A blower hangs behind a panel on four M4 screws, driven from the front where nobody can hold a nut. Each screw needs a captive thread on the blower's plastic flange.

- Datum: the screw's axis. The flange's pad has a 6 mm hole there and is 3.3 mm thick.
- Toward the flange's middle the pad thickens by 1.5°. Toward the edge it narrows from 3.4 mm out, down to 1.3 mm thick at its end, 5.9 mm out.
- On the panel side a recess 13.6 mm wide and 0.76 mm deep runs 10 mm inward. Nothing may stand out of it. There is free room beyond the pad's edge. Behind the pad is a channel, open to the rear, that narrows from 13.5 mm wide at the datum to 12.95 mm at its end, 10 mm inward.
- Pushed on by hand from the edge, and must stay on in transport.
- At least two full threads; carries up to 14 N of pull from the blower's overhanging weight, besides the screw's tightening.
- Indoor air with some grease.
- 400,000 a year.

A U-shaped spring clip does it in one piece. At 400,000 a year it comes from a progressive die: C45 strip of 0.76 mm, which just fills the recess, folded soft, then hardened, zinc plated and at once baked at about 200 °C, since hydrogen from the plating can crack hardened steel under load.

The gap between the legs is 3.3 mm at the fold, and the legs close by 2° between them, to 2.8 mm at the tips. There, 9.3 mm inward, the pad is about 3.5 mm thick. It springs the tips open by 0.7 mm, and they pinch. The fold clears the pad's nose. Parallel legs with a gap of 3.1 mm don't pinch: the pad's outer end, 3.4 mm out and 3.2 mm thick, spreads them first. That 0.1 mm, 3.3 mm from the fold's crown, grows to 0.5 mm at the tips, 16 mm from it, so they stand 3.6 mm apart and hang clear. The grip then rests on a squeeze of 0.1 mm, which the moulding's tolerance can use up or double.

Flat sheet would hold only one pitch of M4. I draw a collar 1 mm out of the rear leg: 1.76 mm of thread at 0.7 mm pitch is 2.5 turns. The front leg has a 5.5 mm hole, so the screw can find its way when the clip sits slightly off.

The legs are 12.6 mm wide, with 0.5 mm to spare on each side of the recess. The channel behind the pad sets this width: where the rear leg's round corners start, 7.8 mm inward, it leaves 0.23 mm a side. A 13 mm leg has only 0.03 mm there, and the press and the mould can't hold that. A 7 mm window in the fold leaves two 2.8 mm straps, which bend more easily than a full-width fold when the clip is pushed on.

The part in FreeCAD (millimetres):

```python
"""Clip nut. The threaded leg lies on z = 0 about its hole, and the fold toward +y."""

import FreeCAD as App
import Part
from FreeCAD import Vector
from math import cos, radians, sin

PAD = 3.3
NUT_W = 12.6  # clears the narrowing channel behind the pad
NUT_T = 0.76
NUT_GAP, NUT_FREE = PAD, 2  # gap at the fold; off the pad, the legs close by NUT_FREE degrees toward their tips
NUT_TIP, NUT_FOLD, NUT_CORNER = 9.3, 6.3, 1.5  # from the hole to the legs' ends and to the fold
NUT_HOLE, NUT_THREAD, NUT_COLLAR, NUT_WINDOW, NUT_WINDOW_ANGLE = 5.5, 4, 1, 7, 100  # M4, 2.5 pitches in a drawn collar

high = NUT_GAP + 2 * NUT_T
bend = NUT_FOLD - NUT_GAP / 2  # y of the fold's axis
tip = high - (bend + NUT_TIP) * sin(radians(NUT_FREE))  # z of the front leg's end, which pinches the pad


def point(y, z):
    return Vector(-NUT_W / 2, y, z)


# The folded strip, seen along x
outer_start, outer_end = point(bend, 0), point(bend, high)
inner_start, inner_end = point(bend, high - NUT_T), point(bend, NUT_T)
profile = Part.Wire([
    Part.LineSegment(point(-NUT_TIP, 0), outer_start).toShape(),
    Part.Arc(outer_start, point(NUT_FOLD + NUT_T, high / 2), outer_end).toShape(),
    Part.LineSegment(outer_end, point(-NUT_TIP, tip)).toShape(),
    Part.LineSegment(point(-NUT_TIP, tip), point(-NUT_TIP, tip - NUT_T)).toShape(),
    Part.LineSegment(point(-NUT_TIP, tip - NUT_T), inner_start).toShape(),
    Part.Arc(inner_start, point(NUT_FOLD, high / 2), inner_end).toShape(),
    Part.LineSegment(inner_end, point(-NUT_TIP, NUT_T)).toShape(),
    Part.LineSegment(point(-NUT_TIP, NUT_T), point(-NUT_TIP, 0)).toShape(),
])
nut = Part.Face(profile).extrude(Vector(NUT_W, 0, 0))

# Round the corners at the legs' ends
corners = [e for e in nut.Edges
           if abs(e.CenterOfMass.y + NUT_TIP) < 1e-4 and abs(e.Length - NUT_T) < 1e-4]
nut = nut.makeFillet(NUT_CORNER, corners)

# A window in the fold leaves two spring straps
dy = 10 * cos(radians(NUT_WINDOW_ANGLE / 2))
dz = 10 * sin(radians(NUT_WINDOW_ANGLE / 2))
apex = Vector(-NUT_WINDOW / 2, bend, high / 2)
wedge = Part.makePolygon([apex, apex + Vector(0, dy, -dz), apex + Vector(0, dy, dz), apex])
nut = nut.cut(Part.Face(wedge).extrude(Vector(NUT_WINDOW, 0, 0)))

collar = Part.makeCylinder((NUT_THREAD + NUT_T) / 2, NUT_COLLAR, Vector(0, 0, -NUT_COLLAR))
nut = nut.fuse(collar).removeSplitter()
nut = nut.cut(Part.makeCylinder(NUT_THREAD / 2, NUT_COLLAR + NUT_GAP / 2 + NUT_T, Vector(0, 0, -NUT_COLLAR)))
nut = nut.cut(Part.makeCylinder(NUT_HOLE / 2, high / 2, Vector(0, 0, high / 2)))

result = nut
Part.show(result)
```
